The right knee of an exoskeleton is driven from the outside of the leg. A plain second pivot on the inside steadies it. This part carries that pivot from the outer thigh frame, round the back of the wearer's thigh.

Datum: the knee axis at the machine's middle plane; x forward, y to the wearer's right, z up. It starts on a vertical 19.05 mm tube at x = 0, y = 221, at a height of z = 155. It ends on the pivot's boss, 20 mm in diameter with its axis along y, centred at (0, 51, 0). Both are 42CrMo4 and are welded to it, and the frame is hardened afterwards.

The thigh is an oval centred on x = 0, from y = 65 to 195 and back to x = -70. Stay outside y = 30, where the other leg passes. The drive is far stiffer and carries the leg; allow 150 N at the pivot in any direction. One is needed.

The route is fixed by the thigh: out behind it, across, forward on the inner side, then down to the knee. One bent tube does this without joints beside the skin.

I use 42CrMo4 tube, 15.875 × 1.2 mm. The worst case is 150 N fore and aft at the pivot. Its lever to the outer weld is 230 mm, from 170 across and 155 down, so 35 N m arrives there, mostly as bending. On a modulus of 189 mm³ that gives about 180 MPa, fair for a hardened frame.

The back run lies at x = -85, so the tube's front is at -77, 7 mm behind the thigh. The inner run at y = 51 leaves 6 mm beside it.

All three bends have a 28 mm radius, so one former serves. The shortest run, 85 mm on the inner side, then keeps 29 mm straight for the bender's clamp. Both ends are notched as saddles, and as the tube is thinner than what it meets, they seat fully.

The model, in build123d:

```python
"""Right thigh hoop, in its own frame: the origin is where it meets the outer tube's axis, z runs back along the first straight, and y points down.

The points below are the left hoop's, from the hip axis, 420 above the knee, with y to the wearer's left; the right hoop is its mirror image."""

import math
from collections import namedtuple
from functools import cache
from build123d import *

X, Y, Z = Vector(1, 0, 0), Vector(0, 1, 0), Vector(0, 0, 1)
LEFT = 1


def tan(degrees):
    return math.tan(math.radians(degrees))


Tube = namedtuple("Tube", "size points radius start end", defaults=(0, None, None))
THIGH = 420
DRIVE_Y = 248  # plane of the hip and knee drives
MAIN = (19.05, 1.6)
SPAR = (15.875, 1.2)
WELD_GAP = 0.1
NOTCH_TRIM = 3
CASE_HALF = 24
LUG_T = 5
FORK_PLAY = 0.2  # on each side of the knee drive's case, which slides in between two lugs on the outer thigh frame's tubes
LUG_Y = CASE_HALF + FORK_PLAY + LUG_T / 2
PIN_L = 30
BOSS_D = 20
KNEE_PIVOT_Y, THIGH_HOOP_Z, THIGH_HOOP_BACK = 66, -265, -85


def notch(point, axis, d):
    return Vector(point), Vector(axis).normalized(), d


def toward(a, b, size, radius, corners, start=None, end=None):
    """A tube from a to b; start and end give the axis and diameter of what it is notched to there."""
    return Tube(size, [Vector(p) for p in (a, *corners, b)], radius, start and notch(a, *start), end and notch(b, *end))


THIGH_INNER_Y = KNEE_PIVOT_Y - PIN_L / 2
THIGH_HOOP = toward((0, DRIVE_Y - LUG_Y, THIGH_HOOP_Z), (0, THIGH_INNER_Y, -THIGH), SPAR, 28,
                    [(THIGH_HOOP_BACK, 182, THIGH_HOOP_Z), (THIGH_HOOP_BACK, THIGH_INNER_Y, THIGH_HOOP_Z), (0, THIGH_INNER_Y, THIGH_HOOP_Z)], (Z, MAIN[0]), (Y, BOSS_D))


def half_section(profile):
    """Half the section of a round piece, from (radius, z) points."""
    return Plane.XZ * Face(Wire.make_polygon(profile))


def tap_drill(hole):
    return round((hole.d - hole.pitch) * 10 + 1e-6) / 10


def drill(holes):
    """Cuts drilled and tapped holes, with the drill's point, into the part that is being built."""
    for hole in holes:
        r = (tap_drill(hole) if hole.pitch else hole.d) / 2
        steps = [(hole.d / 2, 0), (hole.d / 2, hole.thread), (r, hole.thread)] if hole.pitch else [(r, 0)]
        section = half_section([(0, 0), *steps, (r, hole.depth), (0, hole.depth + r / tan(59))])
        add(Plane(hole.at, z_dir=hole.along) * Solid.revolve(section, 360, Axis.Z), mode=Mode.SUBTRACT)


def tube_plane(tube):
    """A tube's own frame: z along its first straight, x toward its first bend or along its first notch."""
    a, b, *rest = tube.points
    z = (b - a).normalized()
    x = rest[0] - b if rest else tube.start[1] if tube.start else X
    return Plane(a, x_dir=x - z * x.dot(z), z_dir=z)


def tube_as_made(tube, side=LEFT):
    """The tube in its own frame, with the ears of its notches trimmed; the right one is the mirror image."""
    plane = tube_plane(tube)

    def own(point):
        p = plane.to_local_coords(point)
        return Vector(p.X, side * p.Y, p.Z)

    points = [own(p) for p in tube.points]
    for end, inward, cut in ((0, 1, tube.start), (-1, -2, tube.end)):
        if cut:
            points[end] += (points[inward] - points[end]).normalized() * NOTCH_TRIM
    cuts = [cut and (own(cut[0]), own(plane.origin + cut[1]), round((cut[2] + WELD_GAP) * 20) / 20) for cut in (tube.start, tube.end)]
    return Tube(tube.size, points, tube.radius, *cuts)


def notched_tube(tube, side=LEFT, holes=()):
    (d, wall), points, radius, *cuts = tube_as_made(tube, side)
    with BuildPart() as part:
        with BuildSketch(Plane(points[0])):
            Circle(d / 2)
            Circle(d / 2 - wall, mode=Mode.SUBTRACT)
        if radius:
            with BuildLine() as path:
                FilletPolyline(*points, radius=radius)
            sweep(path=path.wire())
        else:
            extrude(amount=(points[1] - points[0]).length)
        for point, axis, size in filter(None, cuts):
            with Locations(Plane(point, z_dir=axis)):
                Cylinder(size / 2, 2.4 * d, rotation=(0, 0, 37), mode=Mode.SUBTRACT)
        drill(holes)
    return part.part


@cache
def make_left_thigh_hoop():
    return notched_tube(THIGH_HOOP)


@cache
def make_right_thigh_hoop():
    return mirror(make_left_thigh_hoop(), Plane.XZ)


result = make_right_thigh_hoop()
```
